A tracked carrier has an equipment shelf inside its steel hull. Four of these pieces hold it up at its corners.

- Datum: the vertical wall face, and the shelf's underside. Two pieces meet a 5 mm steel wall and two a 15 mm steel plate.
- The shelf is 6 mm thick, and its edge is 1.5 mm from the wall face. An M6 × 12 screw comes down through it at each corner, 9 mm from the wall face.
- Shelf and equipment weigh 6 kg. Jolts reach 5 g, so each piece carries about 75 N.
- A gearbox is lowered past: nothing may reach more than 27 mm from the wall, or more than 18 mm below the shelf.
- The shelf must come off from above, without reaching under it.
- Damp air; the hull is coated as a whole.
- 600 a year.

The screw can't be held from below, so the thread has to be in the piece itself. An 8 mm S235 plate, laser-cut and tapped M6, takes the 6 mm of screw that is left under the shelf, and the piece is welded to the wall by one edge. The bead runs along the underside only: on top it would lift the shelf, which lies there to within 1.5 mm of the wall.

It is 25 mm long, which leaves 2 mm for the gearbox to pass, and 30 mm wide along the weld. Strength doesn't decide: 75 N at 9 mm bends the plate at the wall to 75 × 9 / 320 = 2 MPa, and a bead with a 3 mm throat to 75 × 9 / 45 = 15 MPa. With the screw 9 mm out, 6 mm of metal remains between thread and weld. The two free corners are rounded to 8 mm. The same flat piece serves all four corners, since it can be turned round.

The part in build123d (millimetres):

```python
"""Shelf lug. The origin is on the thread's axis, in the piece's underside; the wall face is at x = 9, the shelf's underside at z = 8."""

from build123d import *

CUT = Mode.SUBTRACT
SIDES = (1, -1)  # both ways along the welded edge
LUG, LUG_EDGE = (25, 30, 8), 9  # its thread lies so far from the welded edge


def outline(points, plane=Plane.XY):
    """A polygon; a third number rounds that corner."""
    with BuildSketch(plane) as sketch:
        Polygon(*[p[:2] for p in points], align=None)
        for p in points:
            if len(p) > 2:
                fillet(sketch.vertices().sort_by_distance(p[:2])[0], p[2])
    return sketch.sketch


def holes(d, places):
    """Round holes in the open sketch."""
    with Locations(*places):
        Circle(d / 2, mode=CUT)


d = 6

with BuildPart() as lug:
    with BuildSketch():
        add(outline([(LUG_EDGE, s * LUG[1] / 2) for s in SIDES] + [(LUG_EDGE - LUG[0], -s * LUG[1] / 2, 8) for s in SIDES]))
        holes(d, [(0, 0)])
    extrude(amount=LUG[2])

result = lug.part
```
